This part holds three micro servos in the chest of a small robot. The datum is where the upright neck axis crosses the shoulder axis: x sideways, y back, z up. Each case is 22.8 x 12.2 mm and runs from y -6 to 16.8, with ear holes at y -8.5 and 19.3. The neck servo's ears rest at z 3.9, its base is at z -14.6, and its lead stands 1.2 mm out of the front end near the base. The shoulder servos point outward, with their ears' inner faces at x ±24.9. Two roof posts with 1.6 mm holes end at (±13.5, -13, -6.3). Screws through the rear wall arrive at x ±10, z -1.9, where the wall's lip is at y 24.3. A display board limits the front to y -16.9. Each servo can stall at 0.18 N m. We need 150 a year, for indoor use.

Three servos must sit true to each other, so one piece carries all their ears. At stall each ear screw sees 0.18 N m / 27.8 mm = 6.5 N, which printed PLA takes easily.

A 2.2 mm plate lies under the shoulder cases, and posts rise from it to the ears. It prints flat on this plate, with thick walls round the screws. The shoulder posts are 6.5 mm wide in x, to give their screws room to bite. Blocks beside the neck servo's rear post run back to y 24.3, and the rear wall's screws bite in them.

The neck servo's lead can't pass the post under its front ear. The opening is therefore 6 mm wider on one side, with a 4.4 mm notch for the lead. The servo goes down there and then slides across onto its two posts. The pocket mouths have 0.4 mm lead-ins.

The part in build123d (millimetres):

```python
"""Servo frame. The origin is on the neck axis in the plate's underside, 8.5 mm below the brief's datum; the axes run the same way."""

from build123d import *

WALL = 1.8
SLIP = 0.2
RUN = 0.3
PILOT_D = 1.6  # for 2 mm tapping screws
CLEAR_D = 2.4
BOSS_D = 5.4
LEAD_IN = 0.4
LIP = 1.2
SERVO_L, SERVO_W, SERVO_H = 22.8, 12.2, 32.5  # the height is to the spline's tip
SERVO_NEAR = 6
SERVO_FAR = SERVO_L - SERVO_NEAR
SERVO_MID = SERVO_L / 2 - SERVO_NEAR
EAR_Z = 18.5
EAR_SPAN = 32
EAR_PITCH = 27.8
EAR_HOLES = (SERVO_MID - EAR_PITCH / 2, SERVO_MID + EAR_PITCH / 2)
LEAD_W = 3.6
LEAD_ROOT = 1.2
LEAD_WAY_W, LEAD_WAY_DEPTH = LEAD_W + 4 * SLIP, LEAD_ROOT + 2 * RUN
POCKET = SERVO_W / 2 + SLIP  # half the width of a servo's pocket
HORN_WEB = 1
HORN_TOP = SERVO_H + HORN_WEB
TORSO_H = 71
TORSO_D = 55
INSIDE_Y = TORSO_D / 2 - WALL
SEAM_Z = 52.4
SHOULDER_Z = 57.5
SHOULDER_SERVO_X = SERVO_W / 2 + RUN
BACK_SCREW_X, BACK_SCREW_Z = 10, SEAM_Z + 3.2
FRAME_T, FRAME_FRONT, FRAME_POST = 2.2, SERVO_MID - EAR_SPAN / 2, 6.5
NECK_POST_W, NECK_SHIFT = 7.4, 6
FRAME_Z = SHOULDER_Z - POCKET - FRAME_T
FRAME_X = SHOULDER_SERVO_X + EAR_Z
FRAME_REAR = INSIDE_Y - LIP - SLIP
FRAME_SCREWS = [(x, -13) for x in (-13.5, 13.5)]
NECK_GAP = 1
NECK_RECESS = 4.4
NECK_SERVO_Z = TORSO_H + NECK_GAP + NECK_RECESS - HORN_TOP
UP = (Align.CENTER, Align.CENTER, Align.MIN)
CUT = Mode.SUBTRACT
SIDES = (1, -1)


def block(x, y, z, mode=Mode.ADD):
    """A box between two limits on each axis."""
    with Locations((min(x), min(y), min(z))):
        Box(abs(x[1] - x[0]), abs(y[1] - y[0]), abs(z[1] - z[0]), align=Align.MIN, mode=mode)


def about(width, middle=0):
    return middle - width / 2, middle + width / 2


def bore(d, start, way, depth):
    with Locations(Plane(start, z_dir=way)):
        Cylinder(d / 2, depth, align=UP, mode=CUT)


def flare(width, length, place):
    """The lead-in chamfer of a pocket, whose mouth is at place and looks along its z."""
    loft([place * Pos(0, 0, -z) * Face.make_rect(width + 2 * (LEAD_IN - z), length + 2 * (LEAD_IN - z)) for z in (0, LEAD_IN)], mode=CUT)


# Carries the neck servo upright between the two shoulder servos
near, far = -SERVO_NEAR - SLIP, SERVO_FAR + SLIP
neck_seat, post_top = NECK_SERVO_Z + EAR_Z - FRAME_Z, SHOULDER_Z + 4 - FRAME_Z
with BuildPart() as frame:
    with BuildSketch():
        with Locations((0, FRAME_FRONT)):
            Rectangle(2 * FRAME_X, FRAME_REAR - FRAME_FRONT, align=(Align.CENTER, Align.MIN))
        with Locations(FRAME_SCREWS):
            Circle(BOSS_D / 2 + 0.5)
            Circle(CLEAR_D / 2, mode=CUT)
        with Locations((0, SERVO_MID)):
            Rectangle(2 * POCKET, far - near, mode=CUT)
        # The neck servo is let down beside its place, with its lead in a notch, and then slid onto its posts
        with Locations((NECK_SHIFT, SERVO_MID)):
            Rectangle(2 * POCKET, far - near, mode=CUT)
        with Locations((NECK_SHIFT, near)):
            Rectangle(LEAD_WAY_W, 2 * LEAD_WAY_DEPTH, mode=CUT)
    extrude(amount=FRAME_T)
    for span in ((FRAME_FRONT, near), (far, far + near - FRAME_FRONT)):
        block(about(NECK_POST_W), span, (0, neck_seat))
    for side in SIDES:
        block((side * POCKET, side * FRAME_X), (far, FRAME_REAR), (0, neck_seat))
        for span in ((FRAME_FRONT, near), (far, FRAME_REAR)):
            block((side * (FRAME_X - FRAME_POST), side * FRAME_X), span, (FRAME_T, post_top))
        for y in EAR_HOLES:
            bore(PILOT_D, (side * FRAME_X, y, SHOULDER_Z - FRAME_Z), (-side, 0, 0), FRAME_POST)
        bore(PILOT_D, (side * BACK_SCREW_X, FRAME_REAR, BACK_SCREW_Z - FRAME_Z), (0, -1, 0), FRAME_REAR - far)
    for y in EAR_HOLES:
        bore(PILOT_D, (0, y, neck_seat), (0, 0, -1), 7)
    flare(2 * POCKET + NECK_SHIFT, far - near, Pos(NECK_SHIFT / 2, SERVO_MID, neck_seat))
    for side in SIDES:
        flare(2 * FRAME_POST, far - near, Pos(side * FRAME_X, SERVO_MID, post_top))

result = frame.part
```
